This is the right-hand wall of a cart's cabinet, 200 a year. Coordinates: x from the cart's centre plane, y to the rear, z from the floor.

The outer face lies at x = 130. The wall may fill y −152 to 218 and z 197 to 907. It mates with:
- posts at x = 114, front and rear, M4 screws at z 225, 430 and 700, driven along y;
- plastic blocks in front, at x = 94, 2.9 mm screws at z 250, 660, 795 and 886;
- the top cover, 2.9 mm screws from below at (116, −128) and (116, 62);
- a lamp body 8 mm across, which comes down through the top at (113, −92);
- a hand grip whose body is 108 by 44 mm with 19 mm corners, long side level, centred at y 153, z 869;
- a holder with two 2.9 mm screws at y −12, z 868 and 886;
- the earth lead of this mains-fed cabinet, on an M4 stud inside the wall at y 120, z 812.

Attendants pull the cart by the grip, up to 200 N.

All the fixings but the grip's, the holder's and the earth lead's lie on faces square to the wall, so this becomes a sheet with three flanges. DC01 of 1.5 mm folds cleanly at a 1.5 mm inside radius, and the flanges stiffen the edges close to the grip.

The front flange is 50 mm wide, because it must reach past the post at x = 114 to the blocks at 94. The rear one only meets the post, so 26 mm is enough; the top one has 24 mm. The top flange stops short of the other two, so the three bends don't run into each other.

The post holes are 5.5 mm for M4, which takes up the tolerance of a welded frame. The grip's window has 0.4 mm of play all round, and the lamp gets an 11 mm hole. Laser and press brake need no tool of their own.

The program leaves out the earth stud, and without it the wall has no sure earth. An M4 x 16 weld stud must go on the inner face at y 120, z 812 before the sheet is painted, and be masked from the paint.

The part in FreeCAD (millimetres):

```python
"""Right panel."""

import math

import FreeCAD as App
import Part
from FreeCAD import Vector

CABINET_HALF, PANEL_FRONT, PANEL_REAR, PANEL_BOTTOM, PANEL_TOP, SHEET, BEND_R = 130, -152, 218, 197, 907, 1.5, 1.5
GRIP_BODY = (108, 44, 19)
REAR_GRIP_AT = (153, 869)
HOLDER_Y = -12
HOLDER_SCREWS = (886, 868)
TOP_PORTS = [(88, -128), (113, -92)]
TOP_PORT_DS = (18, 8)
POST_X = 114
FRONT_FLANGE, REAR_FLANGE, TOP_FLANGE, LUG_X = 50, 26, 24, 94
PANEL_SCREW_ZS, COVER_BLOCK_ZS, CONSOLE_LUG_ZS, TOP_SCREW_X, TOP_SCREW_YS = (225, 430, 700), (250, 660), (795, 886), 116, (-128, 62)
CLEAR = {2.5: 2.9, 3: 3.4, 4: 4.5, 5: 5.5, 6: 6.6, 8: 9}


def rod(d, start, end):
    way = Vector(*end) - Vector(*start)
    return Part.makeCylinder(d / 2, way.Length, Vector(*start), way)


def outline(corners):
    """A face in XY from corners (x, y) or (x, y, radius)."""
    edges, ends = [], []
    for before, corner, after in zip(corners[-1:] + corners, corners, corners[1:] + corners[:1]):
        p = Vector(corner[0], corner[1], 0)
        if len(corner) == 2:
            ends.append([p])
            continue
        u = (Vector(before[0], before[1], 0) - p).normalize()
        v = (Vector(after[0], after[1], 0) - p).normalize()
        r = corner[2]
        half = math.acos(u.dot(v)) / 2
        middle = p + (u + v).normalize() * (r / math.sin(half) - r)
        ends.append([p + u * (r / math.tan(half)), middle, p + v * (r / math.tan(half))])
    for a, b in zip(ends, ends[1:] + ends[:1]):
        if len(a) == 3:
            edges.append(Part.Arc(*a).toShape())
        if (a[-1] - b[0]).Length > 1e-6:
            edges.append(Part.LineSegment(a[-1], b[0]).toShape())
    return Part.Face(Part.Wire(edges))


def folded(points, t, r, length):
    """A strip with rounded bends, whose outside runs through the points, turning left."""
    inner = []
    for k, p in enumerate(points):
        ways = [
            Vector(b[0] - a[0], b[1] - a[1], 0).normalize()
            for a, b in ((points[max(k - 1, 0)], p), (p, points[min(k + 1, len(points) - 1)]))
            if a != b
        ]
        u, v = ways[0], ways[-1]
        scale = t / (1 + u.dot(v))
        inner.append((p[0] - (u.y + v.y) * scale, p[1] + (u.x + v.x) * scale))

    def bent(line, radius):
        return [line[0]] + [(p[0], p[1], radius) for p in line[1:-1]] + [line[-1]]

    return outline(bent(points, r + t) + bent(inner, r)[::-1]).extrude(Vector(0, 0, length))


def grip_window():
    w, h, r = GRIP_BODY[0] + 0.8, GRIP_BODY[1] + 0.8, GRIP_BODY[2] + 0.4
    y, z = REAR_GRIP_AT
    window = Part.makeBox(6, w, h, Vector(CABINET_HALF - 5, y - w / 2, z - h / 2))
    return window.makeFillet(r, [e for e in window.Edges if e.BoundBox.XLength > 5])


def side_panel():
    """Its flanges straddle two posts, and one at the top takes the top cover."""
    x, relief = CABINET_HALF, SHEET + BEND_R

    def across(d, y, z):
        return rod(d, (x - 3, y, z), (x + 1, y, z))

    def flange(d, at, y, z):
        return rod(d, (at, y - 3, z), (at, y + 3, z))

    def upright(d, at, y):
        return rod(d, (at, y, PANEL_TOP - 3), (at, y, PANEL_TOP + 1))

    wall = folded(
        [(x - FRONT_FLANGE, PANEL_FRONT), (x, PANEL_FRONT), (x, PANEL_REAR), (x - REAR_FLANGE, PANEL_REAR)],
        SHEET, BEND_R, PANEL_TOP - PANEL_BOTTOM - relief - 1,
    )
    wall.translate(Vector(0, 0, PANEL_BOTTOM))
    top = folded(
        [(x, PANEL_TOP - 2 * relief), (x, PANEL_TOP), (x - TOP_FLANGE, PANEL_TOP)],
        SHEET, BEND_R, PANEL_REAR - PANEL_FRONT - 4 * relief,
    )
    top.Placement = App.Placement(Vector(0, PANEL_REAR - 2 * relief, 0), App.Rotation(Vector(1, 0, 0), 90))
    panel = wall.fuse(top).removeSplitter()

    cuts = [grip_window()]
    cuts += [flange(5.5, POST_X, y, z) for y in (PANEL_FRONT, PANEL_REAR) for z in PANEL_SCREW_ZS]
    cuts += [flange(4, LUG_X, PANEL_FRONT, z) for z in COVER_BLOCK_ZS + CONSOLE_LUG_ZS]
    cuts += [upright(4, TOP_SCREW_X, y) for y in TOP_SCREW_YS]
    cuts += [across(CLEAR[3], HOLDER_Y, z) for z in HOLDER_SCREWS]
    cuts.append(upright(TOP_PORT_DS[1] + 3, *TOP_PORTS[1]))
    return panel.cut(cuts).removeSplitter()


result = side_panel()
Part.show(result)
```
